One phase of a servo motor enters on a single lead and has to reach two coils on different sides of the winding. This conductor makes the link.

- It lies in a moulded groove 1.1 mm wide and 2.6 mm deep, at 43.8 mm mean radius. The groove's floor is the datum for heights.
- The phase lead, 1.5 mm² stranded copper, arrives at 90°.
- Two enamelled coil ends of 0.85 mm arrive at 102° and 228°.
- All three wires come in radially at 3.9 mm height and are welded with tongs, the coil ends through their enamel.
- An insulating cover leaves 5.2 mm above the floor.
- Current: 9.44 A continuous, 29.7 A in short peaks, at up to 130 °C.
- 12,000 a year.

A strip on edge suits a narrow groove, and it can be blanked flat with its forks and then rolled to the arc. That wastes far less copper than cutting a ring from sheet. Tin protects it and helps the joints.

The strip is 1 mm thick and 2 mm high. Between the lead and the first coil it carries the full 9.44 A, or 4.7 A/mm², and half of that beyond.

It need not be a full ring. It ends with its outer forks and spans about 143°. Each fork rises to 5 mm, just under the cover, with prongs 1.2 mm wide that the tongs can close on the wire. Slots are 1 mm wide for the coil ends and 1.7 mm for the lead. Their floors are set so that each wire lies centred at 3.9 mm, above the groove's walls, where the tongs can reach.

The model, in build123d:

```python
"""Bus ring V. The groove's floor is z = 0. The ring starts at X, so its forks stand 87.3 degrees short of the brief's angles."""

from math import acos, degrees
from build123d import *

SLOTS = 12
BUS = {"U": (40.4, -5.6, (0, 7)), "V": (43.8, 0, (3, 8)), "W": (47.2, 5.6, (-1, 4)), "N": (50.6, None, (1, 2, 5, 6, 9, 10))}
BUS_T = 1
BUS_H = 2
FORK_H = 5
FORK_WIRE_Z = 3.9
PRONG_W = 1.2
COIL_SLOT_W = 1
LEAD_SLOT_W = 1.7
COIL_EXIT_ANGLE = 12


def half_section(*corners):
    """A closed outline of (radius, z), to be revolved about Z. A corner with a third value is rounded by it."""
    with BuildSketch(Plane.XZ) as outline:
        with BuildLine():
            Polyline(*[corner[:2] for corner in corners], close=True)
        make_face()
        for r, z, rounding in [corner for corner in corners if len(corner) == 3]:
            fillet(outline.vertices().sort_by_distance((r, z, 0))[0], rounding)
    return outline.sketch


def ring_section(bore, diameter, z0, z1):
    return half_section((bore / 2, z0), (diameter / 2, z0), (diameter / 2, z1), (bore / 2, z1))


def coil_exit(tooth):
    """The angle at which a coil's free end rises, on the flank away from the neighbouring coil that is in series with it."""
    return tooth * 360 / SLOTS + COIL_EXIT_ANGLE * (1 if tooth % 2 else -1)


def lead_angle(name):
    radius, x, _ = BUS[name]
    return degrees(acos(x / radius))


def bus_forks(name):
    """(angle, slot width) of a ring's forks, in order."""
    _, lead_x, teeth = BUS[name]
    return sorted([(coil_exit(tooth), COIL_SLOT_W) for tooth in teeth] + ([] if lead_x is None else [(lead_angle(name), LEAD_SLOT_W)]))


def bus_span(name):
    """The first and last angle of a ring, which ends with its outer forks."""
    radius, forks = BUS[name][0], bus_forks(name)
    return [angle + way * degrees((slot / 2 + PRONG_W) / radius) for (angle, slot), way in ((forks[0], -1), (forks[-1], 1))]


name = "V"

radius, (first, last) = BUS[name][0], bus_span(name)
bore, rim = 2 * radius - BUS_T, 2 * radius + BUS_T
with BuildPart() as ring:
    revolve(ring_section(bore, rim, 0, BUS_H), Axis.Z, last - first)
    for angle, slot in bus_forks(name):
        arc = degrees((slot + 2 * PRONG_W) / radius)
        revolve(Rotation(0, 0, angle - first - arc / 2) * ring_section(bore, rim, BUS_H, FORK_H), Axis.Z, arc)
        with PolarLocations(radius, 1, angle - first):
            with Locations((0, 0, FORK_WIRE_Z - slot / 2)):
                Box(2 * BUS_T, slot, FORK_H, align=(Align.CENTER, Align.CENTER, Align.MIN), mode=Mode.SUBTRACT)

result = ring.part
```
